In a pipetting robot, a lead screw under the deck drives the tray. This part ties the screw's nut to the tray's carrier plate.

- Datum: the plate's top face, at its straight rear edge, on the screw's centre line. The plate is 5 mm aluminium and may be tapped.
- Screw: 9.5 mm in diameter, its axis 7.5 mm above the plate, square to the edge.
- Nut: its flange is 4 mm thick and faces rearward, with two M3 clearance holes 19 mm apart on a level line through the axis. Its 13 mm barrel points forward.
- End of travel: an 8 mm rubber bumper comes from behind, 16 mm to the side of the axis and at its height. It must meet a flat face in line with the plate's edge.
- Force along the screw: 30 N, 60 N at peak.
- Room above the plate: 29 mm.
- 200 a year.

The block must carry 60 N from an axis 7.5 mm above the plate and offer a flat stop face. A bent bracket would flex and leave the nut's face less square, so this is a small milled aluminium block, 46 × 9 × 15 mm.

The screw passes through a 10.5 mm hole, 0.5 mm clear all round, so only the nut touches it. That leaves 2.25 mm of metal above and below. Two M3 threads take the flange; the 9 mm thickness gives a 12 mm screw 8 mm of thread behind the flange.

Two vertical holes, 17 mm either side of the axis, take screws down into the plate. They stand outside the nut's screws with 4.3 mm of metal between. At peak the pull tips the block with 60 × 7.5 = 450 N mm. Over the 4.5 mm from screw to edge that is 100 N, shared by two M3 screws. The rear face is flat and free of holes where the bumper lands.

The model, in CadQuery:

```python
"""Y nut block."""

import cadquery as cq

SIDES = (-1, 1)
CLEAR = {2: 2.4, 2.5: 2.9, 3: 3.4, 4: 4.5, 5: 5.5, 6: 6.6}
GUIDE_H = 10
SCREW_D = 9.5
NUT_HOLES = 19
Y_SCREW_Z = 22
Y_SEAT_DEPTH = 0.5
Y_CARRIER_Z = GUIDE_H - Y_SEAT_DEPTH
Y_CARRIER_T = 5
BLADE_Z, NUT_BLOCK_T, NUT_BLOCK_H, NUT_BLOCK_SCREWS = Y_CARRIER_Z + Y_CARRIER_T, 9, 15, 17

z = Y_SCREW_Z - BLADE_Z
nut_block = (
    cq.Workplane("XY", origin=(0, -NUT_BLOCK_T, 0))
    .box(2 * (NUT_BLOCK_SCREWS + 6), NUT_BLOCK_T, NUT_BLOCK_H, centered=(True, False, False))
    .faces(">Y")
    .workplane(origin=(0, 0, z))
    .hole(SCREW_D + 1)
    .pushPoints([(s * NUT_HOLES / 2, 0) for s in SIDES])
    .hole(3)
    .faces(">Z")
    .workplane(origin=(0, -NUT_BLOCK_T / 2, NUT_BLOCK_H))
    .pushPoints([(s * NUT_BLOCK_SCREWS, 0) for s in SIDES])
    .hole(CLEAR[3])
)

result = nut_block
```
